Seal the joint between a signal socket and the plastic cover it is screwed to, on a servo motor that is splashed with coolant and runs at up to 100 °C. The motor must reach IP65.

Dimensions from the socket's centre:

- Socket flange: 38.1 mm square, flat.
- Barrel through the cover: 28.6 mm diameter, in a 29.5 mm hole.
- Four M3 screws on a 29.36 mm square. They pass through the joint, and their threads are closed at the inner end.
- The cover's flat seat is 40 mm wide, and on one side a raised rim begins 20 mm from the centre.

The screws are small and the cover is plastic, so the seal must close under light clamping. Allow for 6,000 motors a year, one joint each.

The joint is flat on both sides, so a flat gasket is enough and neither part needs a groove. Nitrile rubber resists coolant and oil. It is cut from 1 mm sheet with a steel-rule die, a cheap tool for 6,000 a year.

The outline is a 39.16 mm square with 3 mm corners. It stands about 0.5 mm out all round the flange, so the flange is fully supported even when the gasket lies slightly off, and it stays 0.4 mm clear of the raised rim.

The centre hole is 29.0 mm, 0.4 mm over the barrel, so it slips on without being stretched. The screw holes are 3.2 mm. Between them and the centre hole 4.7 mm of rubber remains, and 3.3 mm to the outer edge.

The screws squeeze it to about 0.8 mm, a fifth of its thickness.

The part in CadQuery (millimetres):

```python
"""Signal gasket."""

import cadquery as cq

SOCKET_GASKET = 1
SIGNAL = dict(flange=38.1, holes=29.36, thread=31.75, barrel=28.6, panel=29.5, cover=39.6, corner=3)  # MS3102A20-29P
SOCKET_HOLE = 3.2


def gasket_outline(socket):
    return socket["holes"] + 9.8


def gasket_hole(socket):
    return socket["barrel"] + 0.4


socket = SIGNAL

result = (
    cq.Workplane("XY")
    .rect(gasket_outline(socket), gasket_outline(socket))
    .extrude(SOCKET_GASKET)
    .edges("|Z")
    .fillet(3)
    .cut(cq.Workplane("XY").circle(gasket_hole(socket) / 2).extrude(SOCKET_GASKET))
    .cut(
        cq.Workplane("XY")
        .rarray(socket["holes"], socket["holes"], 2, 2)
        .circle(SOCKET_HOLE / 2)
        .extrude(SOCKET_GASKET)
    )
)
```
